A NEMA 17 stepper stands shaft down on this part, which closes a box 62 mm wide (x) and 86 mm deep (y) and holds the motor in line with the belt shaft below. Measured from the middle of the underside, the shaft's axis is at x = 6, y = 5; the motor has a 22 mm pilot, M3 threads 4.5 mm deep on a 31 mm square and a shaft 23 mm long, which must end inside a coupling whose 5 mm bore lies 2.5 to 14.5 mm below the underside. The box's two walls offer M4 threads, 8 mm deep, at x = -16 and 16, y = -38 and 38. The motor turns with up to 0.59 N m, indoors, and a single lid is wanted.

The motor's shaft decides the thickness. With a 10 mm plate, the 23 mm shaft reaches 13 mm below the underside. It fills 10.5 mm of the coupling's bore and stops 1.5 mm short of its end.

The lid is milled from aluminium plate, 62 x 86 mm, to match the box. A bore of 22.05 mm centres the motor's pilot, and it is cut from the motor's face so that the two are square.

The motor's threads are in its own face, so its screws must come from below. Counterbores 4 mm deep leave 6 mm under the heads, and an M3 x 10 screw then enters the motor by 4 mm of the 4.5 available. The motor is therefore fitted on the bench and goes on with the lid. The four M4 lid screws are counterbored from above and lie outside the motor's body, where a key reaches them.

CAD program (build123d, mm):

```python
"""Right lid."""

import itertools
from typing import NamedTuple
from build123d import *

SIDES = {"+X": (1, 0, 0), "-X": (-1, 0, 0), "+Y": (0, 1, 0), "-Y": (0, -1, 0), "+Z": (0, 0, 1), "-Z": (0, 0, -1)}
PITCH = {3: 0.5, 4: 0.7, 5: 0.8, 6: 1.0, 8: 1.25}
TAP_DRILL = {3: 2.5, 4: 3.3, 5: 4.2, 6: 5.0, 8: 6.8}
CLEARANCE = {3: 3.4, 4: 4.5, 5: 5.5, 6: 6.6, 8: 9.0}
COUNTERBORE = {3: 6.2, 4: 7.4, 5: 9.0, 6: 11.0, 8: 15.0}
SUNK_HEAD = 2.24  # ISO 10642 head over thread diameter
DRILL_POINT = 0.3  # height of a 118 degree point over its diameter
LEAD_IN = 0.5


class Zone(NamedTuple):
    """A block or pocket by its limits, with corner radius r round the axis `along`."""
    x: tuple
    y: tuple
    z: tuple
    r: float = 0
    along: str = "Z"


class Holes(NamedTuple):
    """Like holes whose mouths look toward `side`. kind: tap, clear, cbore, csink, ream, seat or plain."""
    kind: str
    size: float
    side: str
    mouths: list
    depth: float
    through: bool = True
    sink: float = 0


def span(width, middle=0):
    return (middle - width / 2, middle + width / 2)


def grid(*values):
    """Every point that the given x, y and z values (one or several of each) make."""
    return list(itertools.product(*(v if isinstance(v, (tuple, list)) else (v,) for v in values)))


def prism(zone, mode=Mode.ADD):
    """Sketches a zone's rectangle and extrudes it in the part that is being built."""
    plane, u, v, w = {"Z": (Plane.XY, zone.x, zone.y, zone.z), "X": (Plane.YZ, zone.y, zone.z, zone.x), "Y": (Plane.ZX, zone.z, zone.x, zone.y)}[zone.along]
    with BuildSketch(plane.offset(w[0])) as sketch:
        with Locations((sum(u) / 2, sum(v) / 2)):
            if zone.r:
                RectangleRounded(u[1] - u[0], v[1] - v[0], zone.r)
            else:
                Rectangle(u[1] - u[0], v[1] - v[0])
    extrude(sketch.sketch, w[1] - w[0], dir=plane.z_dir, mode=mode)


def turned(profile, mode=Mode.ADD):
    """Revolves an outline of (radius, z) points about Z."""
    with BuildSketch(Plane.XZ) as sketch:
        with BuildLine():
            Polyline(*profile, close=True)
        make_face()
    revolve(sketch.sketch, Axis.Z, mode=mode)


def hole_profile(holes):
    """Half the section of one hole, as (radius, depth) from its mouth down."""
    size, depth, r = holes.size, holes.depth, holes.size / 2
    if holes.kind == "tap" and not holes.through:
        core, drilled = TAP_DRILL[size], depth + 2 * PITCH[size]
        return [(r, 0), (r, depth), (core / 2, depth), (core / 2, drilled), (0, drilled + DRILL_POINT * core)]
    if holes.kind in ("ream", "seat"):
        mouth = [(r + holes.sink, 0), (r, holes.sink), (r, depth)]
        if holes.through or holes.kind == "seat":
            return [*mouth, (0, depth)]
        pilot = round(size - 0.2, 1)
        return [*mouth, (pilot / 2, depth), (pilot / 2, depth + 1), (0, depth + 1 + DRILL_POINT * pilot)]
    if holes.kind in ("clear", "cbore", "csink"):
        r = CLEARANCE[size] / 2
    head = {"cbore": lambda: [(COUNTERBORE[size] / 2, 0), (COUNTERBORE[size] / 2, holes.sink), (r, holes.sink)],
            "csink": lambda: [(SUNK_HEAD * size / 2, 0), (r, SUNK_HEAD * size / 2 - r)]}.get(holes.kind, lambda: [(r, 0)])()
    return [*head, (r, depth), (0, depth)]


def mouths(holes, down=0):
    """A place at each mouth, `down` inside it, with Z pointing out of the hole."""
    way = Vector(SIDES[holes.side])
    return [Plane(Vector(at) - way * down, z_dir=way).location for at in holes.mouths]


def drill(*groups):
    """Cuts groups of holes in the part that is being built."""
    for holes in groups:
        with BuildPart(mode=Mode.PRIVATE) as tool:
            turned([(0, 0), *((r, -depth) for r, depth in hole_profile(holes))])
        with Locations(*mouths(holes)):
            add(tool.part, mode=Mode.SUBTRACT)


def counterbored(size, side, at, depth, sink=None):
    return Holes("cbore", size, side, at, depth, sink=sink or size + 0.5)


def seat(d, side, at, depth):
    return Holes("seat", d, side, at, depth, sink=LEAD_IN)


MOTOR_PILOT = 22
MOTOR_HOLES = span(31)
CARRIAGE_W = 54
CARRIAGE_L = 60
GANTRY_Y = 76
FOOT = Zone((-CARRIAGE_W / 2, 34), span(CARRIAGE_L), (0, 27))
WALL_T, LID_T, BOX_L = 10, 10, 86
BOX_Y = GANTRY_Y + FOOT.y[0] + BOX_L / 2
X_DRIVE_X = 169
X_BELT_Y = 94
WALL_Y = span(BOX_L - WALL_T)
RIGHT_X = 163
RIGHT_W = 62
RIGHT_SCREWS_X = span(32)
RIGHT_FLOOR = Zone(span(RIGHT_W), span(BOX_L), (0, 5))
RIGHT_LID = RIGHT_FLOOR._replace(z=(0, LID_T))
DRIVE_IN_BOX = (X_DRIVE_X - RIGHT_X, X_BELT_Y - BOX_Y)


def motor_holes(x, y):
    """A NEMA 17 face on a 10 mm plate, screwed from below."""
    return (counterbored(3, "-Z", grid([x + v for v in MOTOR_HOLES], [y + v for v in MOTOR_HOLES], 0), LID_T, 4), seat(MOTOR_PILOT + 0.05, "+Z", [(x, y, LID_T)], LID_T))


RIGHT_LID_SCREW_HOLES = counterbored(4, "+Z", grid(RIGHT_SCREWS_X, WALL_Y, LID_T), LID_T)
RIGHT_MOTOR_HOLES, RIGHT_LID_PILOT = motor_holes(*DRIVE_IN_BOX)
RIGHT_LID_HOLES = (RIGHT_MOTOR_HOLES, RIGHT_LID_PILOT, RIGHT_LID_SCREW_HOLES)

with BuildPart() as lid:
    prism(RIGHT_LID)
    drill(*RIGHT_LID_HOLES)

result = lid.part
```
